The first segment of a prosthetic index or little finger has two steel side plates. They need a cover that gives the finger its shape and takes contact with objects.

- Pivots: one at the knuckle, one 35 mm above. At both, the plates' outer faces are 13.6 mm apart; between them the plates step inward by 0.7 mm a side.
- Screw heads, 5.5 mm across and 1.1 mm high, sit on the plates at both pivots.
- A block at the knuckle and the fingertip segment above need open room at the back as the finger bends 90 degrees.
- A 2 mm cross pin, 14 mm long, slides along a curved slot on the palm side.
- A steel coupling link runs between the plates, from the knuckle block to the fingertip segment. As the finger bends, its back edge comes up to 3.7 mm behind the pivots' line, 16 mm above the knuckle.
- A return spring's leg presses on the inside of the back with up to 4 N.
- A carried handle puts 38 N on the palm side.
- Neighbouring fingers stand about 20 mm apart. 1,000 a year.

The plates carry the finger, so the cover can be light. I mould it in glass-filled nylon as a channel that slips over the plates from the back, with 0.08 mm of gap a side. The channel follows the plates' steps, which alone would let the shell slide about 0.25 mm either way along the finger. It widens slightly toward the palm, so that the core draws.

It needs no screws of its own. The pivot screws' heads sit in 5.6 mm holes through its sides, so they hold it, and place it along the finger to 0.05 mm. They lie sunk at the knuckle and about flush at the upper pivot.

The side walls reach a little past the plates' palm edges, so a handle rests on plastic and not on sheet edges. Their slot for the cross pin is 2.8 mm wide.

Two notches in the back make room for the knuckle block and the fingertip. Between them two ribs of 1.2 mm stiffen the back across. Both clear the plates' back edges by 0.2 mm, and the lower one clears the coupling link by about 0.5 mm, so they can't be much deeper. At its widest, by the knuckle, the shell is about 18 mm, which leaves room between fingers.

CAD program (CadQuery, mm):

```python
"""Short finger shell."""

import math
import cadquery as cq

SHORT = 35  # knuckle to middle joint
PIVOT_HEAD = (5.5, 1.1)
SLOT_PIN = (-11, 13)  # (y, z) from the knuckle
SLOT_PATH, SLOT_W = (SLOT_PIN, (-9.5, 16.3), (-7.1, 19.2)), 2.2
PLATE_T, PLATE_X, PLATE_CRANK, CRANK_ANGLE = 1.5, 5.3, 0.7, 13
PLATE_EAR, SHELL_EAR, SHELL_GAP, SHELL_ROOF = 4, 4.6, 0.08, 5.5
SHELL_RIBS, SHELL_RIB = (11, 18), 1.2  # across the inside of the shell's back, so far below the middle joint


def outline(sketch, *corners):
    """A closed wire on the workplane through corners (u, v) or (u, v, radius)."""
    end = None
    for k, corner in enumerate(corners):
        before, here, after = (cq.Vector(*c[:2]) for c in (corners[k - 1], corner, corners[(k + 1) % len(corners)]))
        first = last = here
        if len(corner) == 3:
            a, b = (before - here).normalized(), (after - here).normalized()
            half = math.acos(a.dot(b)) / 2
            first, last = (here + way * (corner[2] / math.tan(half)) for way in (a, b))
            middle = here + (a + b).normalized() * (corner[2] / math.sin(half) - corner[2])
        if end is None:
            sketch = sketch.moveTo(first.x, first.y)
        elif (first - end).Length > 1e-5:
            sketch = sketch.lineTo(first.x, first.y)
        if len(corner) == 3:
            sketch = sketch.threePointArc((middle.x, middle.y), (last.x, last.y))
        end = last
    return sketch.close()


def arc_slot(sketch, path, width):
    """A slot with round ends along the arc through three points."""
    line = cq.Edge.makeThreePointArc(*(cq.Vector(*p) for p in path))
    spots = [line.positionAt(f) for f in (0, 0.5, 1)]
    ways = [line.tangentAt(f) * (width / 2) for f in (0, 0.5, 1)]
    left, right = ([p + cq.Vector(-w.y, w.x) * s for p, w in zip(spots, ways)] for s in (1, -1))
    return (
        sketch.moveTo(left[0].x, left[0].y)
        .threePointArc(left[1], left[2])
        .threePointArc(spots[2] + ways[2], right[2])
        .threePointArc(right[1], right[0])
        .threePointArc(spots[0] - ways[0], left[0])
        .close()
    )


def eased(rows, count):
    """Rows at even steps of their first value on curves through the given ones that never overshoot."""
    marks = [row[0] for row in rows]
    steps = [b - a for a, b in zip(marks, marks[1:])]
    rates = [[(v - u) / h for u, v in zip(a, b)] for a, b, h in zip(rows, rows[1:], steps)]
    slopes = [rates[0], *([2 * p * q / (p + q) if p * q > 0 else 0 for p, q in zip(a, b)] for a, b in zip(rates, rates[1:])), rates[-1]]
    out = []
    for i in range(count):
        s = marks[0] + i * (marks[-1] - marks[0]) / (count - 1)
        k = min(sum(mark <= s for mark in marks), len(steps)) - 1
        t, h = (s - marks[k]) / steps[k], steps[k]
        out.append([(1 + 2 * t) * (1 - t) ** 2 * a + t * (1 - t) ** 2 * h * p + t * t * (3 - 2 * t) * b + t * t * (t - 1) * h * q for a, b, p, q in zip(rows[k], rows[k + 1], slopes[k], slopes[k + 1])])
    return out


def plate_marks(length):
    """The middle line (x, z) of a side plate, cranked inward between its ears."""
    x, run = PLATE_X + PLATE_T / 2, PLATE_CRANK / math.tan(math.radians(CRANK_ANGLE))
    return [(x, -8), (x, 4.2), (x - PLATE_CRANK, 4.2 + run), (x - PLATE_CRANK, length - 8 - run), (x, length - 8), (x, length + 8)]


def proximal_side(length, ear, back):
    """The proximal segment from the side: an ear at each pivot and the belly that carries the slot."""
    grow = (ear - PLATE_EAR) / 3
    belly = [(-ear, length - 4, 6), (-10.4 - grow, 22.6, 14), (-13.8 - grow, 16, 8), (-13.6 - grow, 9.8 - grow, 2.6), (-ear, 8.4 - grow, 2.4)]
    ridge = [(ear, 2, 4), (back, 11), (back, length - 3), (ear, length - 1)]
    corners = [(-ear, -ear, ear), (ear, -ear, ear), *ridge, (ear, length + ear, ear - 0.01), (-ear, length + ear, ear - 0.01), *belly]
    return outline(cq.Workplane("YZ", origin=(-12, 0, 0)), *corners).extrude(24)


def shell_channel(length, gap=SHELL_GAP):
    """The room inside the proximal shell, less its ribs; it widens toward the palm for the core's draft."""
    edge = [(x + PLATE_T / 2 + gap, z) for x, z in plate_marks(length)]
    roof, open_y = SHELL_ROOF, -20
    draft = 0.01 * (roof - open_y)
    rooms = []
    for x, z in edge:
        points = [(-x - draft, open_y, z), (x + draft, open_y, z), (x, SHELL_EAR + 0.05, z), (x - 1.4, roof, z), (1.4 - x, roof, z), (-x, SHELL_EAR + 0.05, z)]
        rooms.append(cq.Wire.makePolygon([cq.Vector(*p) for p in points], close=True))
    ribs = (
        cq.Workplane("XY")
        .pushPoints([(0, PLATE_EAR + 0.2, length - down - SHELL_RIB) for down in SHELL_RIBS])
        .box(20, 10 - (PLATE_EAR + 0.2), SHELL_RIB, centered=(True, False, False))
    )
    return cq.Workplane(obj=cq.Solid.makeLoft(rooms, True)).cut(ribs, clean=False)


def shell_notches(length):
    """The notches in the shell's back, for the knuckle's horn and the distal segment."""
    lower = (-5.4, -8), (5.4, -8), (4.7, 13, 3.6), (-4.7, 13, 3.6)
    upper = (-5.6, length - 4.4, 1), (5.6, length - 4.4, 1), (5.6, length + 8), (-5.6, length + 8)
    return [outline(cq.Workplane("XZ"), *notch).extrude(-12) for notch in (lower, upper)]


def make_proximal_shell(length):
    rows = ((-6, 9, 7), (2, 9, 7.2), (12, 8.2, 7.4), (17, 7.7, 7.5), (length - 14, 7.5, 7.2), (length - 8, 7.95, 7.3), (length + 6, 7.95, 7.3))  # z, half width, back
    sections = []
    for z, half, back in eased(rows, 11):
        corners = (-half + 0.3, -17), (half - 0.3, -17), (half, back - 0.3, 3.6), (0, back + 0.1, 20), (-half, back - 0.3, 3.6)
        sections.append(outline(cq.Workplane("XY", origin=(0, 0, z)), *corners).val())
    shell = cq.Workplane(obj=cq.Solid.makeLoft(sections))
    shell = shell.intersect(proximal_side(length, SHELL_EAR, 7.8), clean=False)
    shell = shell.cut(shell_channel(length), clean=False)
    for notch in shell_notches(length):
        shell = shell.cut(notch, clean=False)
    slot = arc_slot(cq.Workplane("YZ", origin=(-12, 0, 0)), SLOT_PATH, SLOT_W + 0.6).extrude(24)
    shell = shell.cut(slot, clean=False)
    # the pivot screws' heads seat on the plates and lie sunk in the shell, which they hold
    heads = (
        cq.Workplane("YZ", origin=(-30, 0, 0))
        .pushPoints([(0, 0), (0, length)])
        .circle((PIVOT_HEAD[0] + 0.1) / 2)
        .extrude(60)
    )
    return shell.cut(heads, clean=False)


result = make_proximal_shell(SHORT)
```
